Needed: 150,000 a year, five to a panel. The part holds patch cords in front of a rack panel. The cords run sideways through it.

- Datum: centre of the face that seats on the panel.
- Panel: flat coated steel, 1.2 mm thick. It has two 3.65 mm holes, 15 mm above and below the datum, to stop turning, and an M3 thread at the datum that ends 1.9 mm behind the panel's front.
- Screw: M3 × 10 from the front, with a 7 mm washer 0.5 mm thick. It must fill the thread, and clamps with 420 N.
- Room: 44 mm high, 78 mm forward.
- Cords: 24 of 6 mm at no more than half fill; some are 7 mm. They go in from the front while plugged in, at 20 N or less for a 6 mm cord with a grippy jacket (friction 0.5).
- Loads: 10 N of cords; a 40 N tug at the front, down or sideways, must not crack it.
- Indoors, up to 40 °C; UL 94 V-0.

Since the cords stay plugged in, the loop has to open. I split it at the front with a 2 mm slit, so a 6 mm cord bends each arm by only 2 mm, at about 0.4% strain. The lips curve at 9 mm radius; square ones would lock on a grippy jacket.

Unfilled V-0 PC-ABS bends where a glass-filled grade is more likely to crack. The window is 56.5 mm deep and 28 to 29 mm high, which puts 24 cords at 42% fill.

The ring is injection moulded, parted at mid-width, with 1° of draft. Side grooves leave the arms an I section, 5.3 mm deep at the root. In the base and heels the grooves are only 1 mm deep, because a sideways tug works hardest there; round pockets core them instead.

The 6.5 mm base lets the screw run 1.1 mm past the thread. Two 3.4 mm pegs enter the panel's holes, and a flat pad takes the washer.

The model, in CadQuery:

```python
"""Ring. Split ring: two arms of I section on a cored base. The origin is the middle of the face that seats on the panel."""

import math

import cadquery as cq

RING_D, RING_H, RING_W = 69, 40, 10
LEAN, WINDOW_LEAN = 1.2, 0.5  # degrees toward the slit, outside and inside: each arm is deepest at its root
BASE, ARM, TIP = 6.5, 5.5, 6
NOSE_R, HEEL_R, WINDOW_R, LIP_R = 3.5, 2, 3, 0.8
SLIT, LEAD_R = 2, 9  # the lips curve in to the slit, and lead in cords of up to 7.5 without wedging
RIM = 1.5
EDGE_R = 0.4  # where the cords run over the rims
WEB, WEB_R = 3, 0.4
GROOVE_END_R = 1
BASE_GROOVE, HEEL = 1, 10  # the groove is shallow in the base and the heels, which bear the bending and twist of a tug
POCKET_D = 3.4  # cores the base and the heels
POCKET_ZS, POCKET_DEEP = (5.5, 11), 4.5  # in the back of the base
POCKET_Y, POCKET_Z = -4.8, 16.5  # in the sides of the heels
DRAFT = 1
SEAT_H = 35  # flat that bears on the panel
SCREW_HOLE = 3.4
PAD_D = 7.6  # flat under the washer
PEG_D, PEG_SPAN = 3.4, 30
PEG_L, PEG_LEAD = 1.6, 0.3
GATE_Y, GATE_D = -13, 2


def drafted(outline, x, depth, radius):
    """An outline drawn along the mould's pull, with draft and a rounded far edge."""
    body = cq.Workplane("YZ", origin=(x, 0, 0)).placeSketch(outline).extrude(depth, taper=DRAFT)
    return body.faces(">X" if depth > 0 else "<X").edges().fillet(radius)


def split_loop(inset, lip_r):
    """The loop's outline, drawn in by inset all round, with its lips rounded to lip_r."""

    def widening(lean):
        return 2 * inset * (1 / math.cos(math.radians(lean)) + math.tan(math.radians(lean)))

    mouth_x = TIP + LIP_R
    mouth_y = SLIT / 2 + LEAD_R - math.sqrt((LEAD_R - inset) ** 2 - mouth_x**2)
    mouth = (
        cq.Workplane("XY", origin=(TIP - RING_D, 0, 0))
        .moveTo(-mouth_x, -mouth_y)
        .threePointArc((0, -SLIT / 2 - inset), (mouth_x, -mouth_y))
        .lineTo(mouth_x, mouth_y)
        .threePointArc((0, SLIT / 2 + inset), (-mouth_x, mouth_y))
        .close()
        .val()
    )

    outer_h = RING_H - widening(LEAN)
    window_h = RING_H - 2 * ARM + widening(WINDOW_LEAN)
    window_near, window_far = inset - BASE, TIP - RING_D - inset
    window_corners = cq.selectors.BoxSelector((window_far - 0.5, -RING_H / 2, -1), (window_near + 0.5, RING_H / 2, 1))
    lip_corners = cq.selectors.BoxSelector((-RING_D - 1, -TIP, -1), (0, TIP, 1))
    return (
        cq.Sketch()
        .push([(-RING_D / 2, 0)])
        .trapezoid(outer_h, RING_D - 2 * inset, 90 - LEAN, angle=90)
        .reset()
        .vertices("<X")
        .fillet(NOSE_R - inset)
        .reset()
        .vertices(">X")
        .fillet(HEEL_R - inset)
        .reset()
        .push([((window_near + window_far) / 2, 0)])
        .trapezoid(window_h, window_near - window_far, 90 - WINDOW_LEAN, angle=90, mode="s")
        .reset()
        .vertices(window_corners)
        .fillet(WINDOW_R + inset)
        .reset()
        .face(mouth, mode="s")
        .vertices(lip_corners)
        .fillet(lip_r)
        .reset()
    )


loop = split_loop(0, LIP_R)
groove = split_loop(RIM, GROOVE_END_R)
deep_groove = (
    split_loop(RIM, GROOVE_END_R)
    .rect(2 * HEEL, RING_H, mode="s")
    .vertices(">X")
    .fillet(GROOVE_END_R)
    .reset()
    .push([(POCKET_Y, POCKET_Z), (POCKET_Y, -POCKET_Z)])
    .circle(POCKET_D / 2)
    .reset()
)

# one side of the loop, drafted from the parting line
ring = drafted(loop, 0, RING_W / 2, EDGE_R)

# flat seat, without draft
ring = ring.union(cq.Workplane("XZ").center(RING_W / 4, 0).rect(RING_W / 2, SEAT_H).extrude(RIM))

# groove between the two rims: shallow all round, down to the web in the arms and the heels' pockets
ring = ring.cut(drafted(groove, RING_W / 2, -BASE_GROOVE, WEB_R))
ring = ring.cut(drafted(deep_groove, RING_W / 2, (WEB - RING_W) / 2, WEB_R))
ring = ring.union(ring.mirror("YZ"))

# pockets that core the base
ring = ring.cut(
    cq.Workplane("XZ")
    .pushPoints([(0, side * z) for z in POCKET_ZS for side in (1, -1)])
    .circle(POCKET_D / 2)
    .extrude(POCKET_DEEP, taper=DRAFT)
)

# washer's pad and screw hole
ring = ring.union(cq.Workplane("XZ", origin=(0, -BASE, 0)).circle(PAD_D / 2).extrude(-RIM))
ring = ring.cut(cq.Workplane("XZ").circle(SCREW_HOLE / 2).extrude(BASE))

# pegs against turning
peg_slope = math.tan(math.radians(DRAFT))
peg = (
    cq.Workplane("XY")
    .polyline(
        [
            (0, 0),
            (PEG_D / 2, 0),
            (PEG_D / 2 - (PEG_L - PEG_LEAD) * peg_slope, PEG_L - PEG_LEAD),
            (PEG_D / 2 - PEG_L * peg_slope - PEG_LEAD, PEG_L),
            (0, PEG_L),
        ]
    )
    .close()
    .revolve(360, (0, 0, 0), (0, 1, 0))
)
ring = ring.union(peg.translate((0, 0, PEG_SPAN / 2))).union(peg.translate((0, 0, -PEG_SPAN / 2)))

# gate pip on the upper arm
ring = ring.union(cq.Workplane("XY", origin=(0, GATE_Y, RING_H / 2)).circle(GATE_D / 2).extrude(-RIM))

result = ring
```
